Please design the shaft that joins a robot vacuum's last gear to its wheel. It goes in from the wheel side, after the gearbox is closed. All z are from the motor's mounting face, outward.

- Inner bush: bore 3 mm, z 0.2 to 4.2.
- Gear: plastic bore 3.92 mm, z 4.4 to 12.2; it must not slip. Its 20° teeth lie at z 2.6 to 7.5, on a pitch circle of 31.2 mm.
- Outer bush: bore 5 mm, z 12.4 to 17.4. Both bushes are oil-soaked bronze.
- Wheel hub: plastic bore, z 18.7 to 26, 4.88 mm wide up to z 21.6 and widening from there to 5.03 mm, then a hexagonal recess 8.05 mm across flats, open outward.

The tyre, 65 mm across, carries 13 N at z 23.4. Torque reaches 0.5 N m, speed 80 rpm. Floor dust and damp get to the outer end. 120,000 a year.

Since it enters from one side, every diameter must be smaller than the one behind it: 3, 4 and 5 mm, less 0.04 mm at the two journals. Cones 0.9 mm long join the steps and lead the shaft into gear and bush.

At 120,000 a year I head it from C10C wire, which wastes far less steel than turning an 8 mm hexagon down. The head is 8 mm across flats and 2.5 mm thick, and drives the hub by shape; a plain press fit in plastic could creep and slip. A knurl under the gear grips its bore, and the journals are ground. Nickel keeps rust off.

The 4 mm section is the weakest in torsion: 16 × 500 / (π × 4³) = 40 MPa, well within the steel. At that torque the tyre pushes with 500 / 32.5 = 15 N, which with the 13 N makes 20 N. The gear's teeth push with 500 / (15.6 × cos 20°) = 34 N. The outer bush carries about 33 N from the tyre and up to 7 N from the teeth, on the 4.3 mm that bear: 40 / (5 × 4.3) = 1.9 MPa. The inner bush carries 13 N from the tyre and up to 27 N from the teeth: 40 / (3 × 3.3) = 4 MPa, which oil-soaked bronze bears at 80 rpm.

Where the 4 mm section ends, just inside the outer bush, bending joins the torsion: 13 N × 9.7 mm from the tyre and at most 7 N × 3 mm from the teeth make 147 N mm, and 147 / 6.3 mm³ = 23 MPa. The 3 mm journal carries no torque, and bends with 40 N × 1.85 mm / 2.55 mm³ = 29 MPa. The steel bears both easily.

The model, in OpenSCAD:

```openscad
// Axle.

$fn = 96;
eps = 0.01;

TIGHT = 0.04;
AXLE_STEPS = [[3, 0.6], [4, 4.4], [5, 12.2]];  // diameter, and where it starts
AXLE_HEAD_Z = 26;
AXLE_AF = 8;
AXLE_HEAD_T = 2.5;

module axle_shank() {
    r0 = (AXLE_STEPS[0][0] - TIGHT) / 2;
    r1 = AXLE_STEPS[1][0] / 2;
    r2 = (AXLE_STEPS[2][0] - TIGHT) / 2;
    z0 = AXLE_STEPS[0][1];
    z1 = AXLE_STEPS[1][1];
    z2 = AXLE_STEPS[2][1];
    top = AXLE_HEAD_Z + eps;  // runs into the head

    // (r, z) corners from the tip to the head
    rotate_extrude()
        polygon([
            [0, z0], [r0 - 0.3, z0], [r0, z0 + 0.3],
            [r0, z1], [r1, z1 + 0.9],
            [r1, z2], [r2, z2 + 0.9],
            [r2, top], [0, top]
        ]);
}

module hexagon(across) {
    circle(r = across / sqrt(3), $fn = 6);
}

// the knurl under the gear is not drawn
module axle() {
    union() {
        axle_shank();
        translate([0, 0, AXLE_HEAD_Z])
            linear_extrude(AXLE_HEAD_T)
                hexagon(AXLE_AF);
    }
}

axle();
```
